This gear drives the final wheel of a compact gearbox in a robot vacuum, so it sees the highest tooth force of the free-running gears. Heights start at the gearbox face.
- An acetal pinion drives it: 12 teeth, module 0.7, profile shift +0.35, centre distance 14.7 mm, height 8.4 to 13.2 mm.
- It drives an acetal wheel: 30 teeth, module 0.8, shift -0.35, centre distance 16.8 mm, height 2 to 7.4 mm.
- A bearing boss of 5.4 mm radius surrounds that wheel's axis above 10.2 mm.
- It turns on a fixed 2 mm pin between 4.2 mm posts, which end at 4.05 and 12.75 mm.
- 0.39 N m at motor stall, in both directions; greased.
- Yearly need: 600,000.

At stall the small end carries 388 / 4.8 = 81 N on its teeth. It has 12 teeth at module 0.8, with a +0.35 shift and rounded roots to thicken them, and it is long enough to cover the driven wheel from 2.15 mm up.

The lower post stands inside that pinion. A 4.7 mm recess takes it and still leaves 1.7 mm of plastic under the tooth roots.

The upper wheel has 30 teeth at module 0.7 and lies from 8.4 to 12.4 mm, 1 mm above the driven wheel. Its 10.96 mm tip radius passes the bearing boss with 0.4 mm to spare.

Both neighbours are acetal, so I choose PA6 to avoid a like pair. It is injection moulded in one piece, dished from above to a 1.6 mm web. The bore is 2.12 mm and 8.4 mm long.

The part in FreeCAD (millimetres):

```python
"""Third gear."""

import math
import FreeCAD as App
import Part
from FreeCAD import Vector


def polar(start, length, angle):
    """The point that lies at a length and an angle from another."""
    return start[0] + length * math.cos(math.radians(angle)), start[1] + length * math.sin(math.radians(angle))


AXLE = (0, 0)
MESH_4, MESH_3 = (0.8, 12, 30), (0.7, 12, 30)  # each mesh: module, teeth of the pinion, teeth of the wheel
SHIFT = 0.35  # profile shift: plus on pinions, minus on wheels
THINNING = 0.06  # each gear's share of the backlash
PRESSURE_ANGLE = 20
ROOT_FILLET = 0.45  # on the pinions, in modules; the wheels' roots are one full round, and both run into the flanks without a corner
LOW_PLANE, MID_PLANE = (2, 7.4), (8.4, 12.4)  # where the wheels run, in grease
HUB_RISE, END_PLAY = 0.2, 0.15
GEAR_BORE, GEAR_HUB, GEAR_WEB = 2.12, 4.6, 1.6
GEAR_RIM = 2.7  # under the roots, in modules
PIN_POST = 4.2
POST_ROOM = 0.5
INSIDE_R = 0.5
DRAFT = 1
LEAD_IN = 0.3


def lean(height, draft=DRAFT):
    """How far a drafted wall leans over a height."""
    return abs(height) * math.tan(math.radians(draft))


def tip_radius(module, teeth, shift):
    return module * (teeth / 2 + 1 + shift)


def root_radius(module, teeth, shift):
    return module * (teeth / 2 - 1.25 + shift)


def toothed(module, teeth, shift, z):
    """The face of an involute spur gear with rounded roots and a tooth on +X."""
    alpha = math.radians(PRESSURE_ANGLE)
    base, tip, root = module * teeth / 2 * math.cos(alpha), tip_radius(module, teeth, shift), root_radius(module, teeth, shift)
    thickness = module * (math.pi / 2 + 2 * shift * math.tan(alpha)) - THINNING

    def half_angle(r):
        roll = math.acos(min(base / r, 1))
        return math.degrees(thickness / (module * teeth) + math.tan(alpha) - alpha - math.tan(roll) + roll)

    def fillet_ends(radius):
        """The circle on which a fillet meets the flank, and how far from the tooth's middle it meets the root."""
        centre = root + radius
        if math.hypot(base, radius) > centre:  # inside the base circle the flank is radial
            return math.sqrt(centre**2 - radius**2), half_angle(base) + math.degrees(math.asin(radius / centre))
        return math.hypot(base, math.sqrt(centre**2 - base**2) - radius), half_angle(centre) + math.degrees(radius / base)

    def spline(points):
        curve = Part.BSplineCurve()
        curve.interpolate(points)
        return curve.toShape()

    def fillet(start, centre, end):
        """The short arc about a centre from one point to another."""
        middle = centre + ((start - centre) + (end - centre)).normalize() * radius
        return Part.Arc(start, middle, end).toShape()

    radius = ROOT_FILLET * module
    while shift < 0 and fillet_ends(radius)[1] < 180 / teeth:  # a wheel's two fillets grow until they are one
        radius += 0.001
    foot, toe = fillet_ends(radius)
    radii = [foot + (tip - foot) * k / 4 for k in range(5)]
    edges = []
    for k in range(teeth):
        def point(r, angle, tooth=k):
            return Vector(*polar(AXLE, r, 360 * tooth / teeth + angle), z)
        start, middle, end = point(foot, half_angle(foot)), point(root, 180 / teeth), point(foot, -half_angle(foot), k + 1)
        edges += [
            spline([point(r, -half_angle(r)) for r in radii]),
            Part.Arc(point(tip, -half_angle(tip)), point(tip, 0), point(tip, half_angle(tip))).toShape(),
            spline([point(r, half_angle(r)) for r in reversed(radii)]),
        ]
        if toe < 180 / teeth:
            land_start, land_end = point(root, toe), point(root, -toe, k + 1)
            edges += [
                fillet(start, point(root + radius, toe), land_start),
                Part.Arc(land_start, middle, land_end).toShape(),
                fillet(land_end, point(root + radius, -toe, k + 1), end),
            ]
        else:
            edges.append(Part.Arc(start, middle, end).toShape())
    return Part.Face(Part.Wire(edges))


def rim_radius(mesh):
    """Inside a gear wheel's rim."""
    return root_radius(mesh[0], mesh[2], -SHIFT) - GEAR_RIM * mesh[0]


def dish(mesh, hub_d, face, floor):
    """The recess between a gear wheel's hub and its rim."""
    rim, side, depth = rim_radius(mesh), lean(face - floor, 5), face - floor
    recess = Part.makeCone(rim - side, rim, depth, Vector(0, 0, floor))
    recess = recess.cut(Part.makeCone(hub_d / 2 + side, hub_d / 2, depth, Vector(0, 0, floor)))
    corners = [e for e in recess.Edges if isinstance(e.Curve, Part.Circle) and abs(e.CenterOfMass.z - floor) < 1e-6]
    return recess.makeFillet(INSIDE_R, corners)


wheel_mesh = MESH_3
pinion_mesh = MESH_4
pinion_end = LOW_PLANE[0] + END_PLAY
ends = (4.2, MID_PLANE[1] + HUB_RISE)
joint, back = MID_PLANE

wheel = toothed(wheel_mesh[0], wheel_mesh[2], -SHIFT, joint).extrude(Vector(0, 0, back - joint))
pinion = toothed(*pinion_mesh[:2], SHIFT, pinion_end).extrude(Vector(0, 0, joint - pinion_end))
gear = wheel.fuse(pinion).removeSplitter()
gear = gear.cut(dish(wheel_mesh, GEAR_HUB, back, joint + GEAR_WEB))
gear = gear.fuse(Part.makeCylinder(GEAR_HUB / 2, ends[1] - ends[0], Vector(0, 0, ends[0]))).removeSplitter()

# the pin's post reaches into this end
room_r, room_depth = (PIN_POST + POST_ROOM) / 2, ends[0] - pinion_end
gear = gear.cut(Part.makeCone(room_r + lean(room_depth), room_r, room_depth, Vector(0, 0, pinion_end)))

# the bore, with a lead-in at each mouth
bore_r = GEAR_BORE / 2
gear = gear.cut(Part.makeCylinder(bore_r, ends[1] - ends[0], Vector(0, 0, ends[0])))
gear = gear.cut(Part.makeCone(bore_r + LEAD_IN, bore_r, LEAD_IN, Vector(0, 0, ends[0])))
gear = gear.cut(Part.makeCone(bore_r, bore_r + LEAD_IN, LEAD_IN, Vector(0, 0, ends[1] - LEAD_IN)))

result = gear.removeSplitter()
Part.show(result)
```
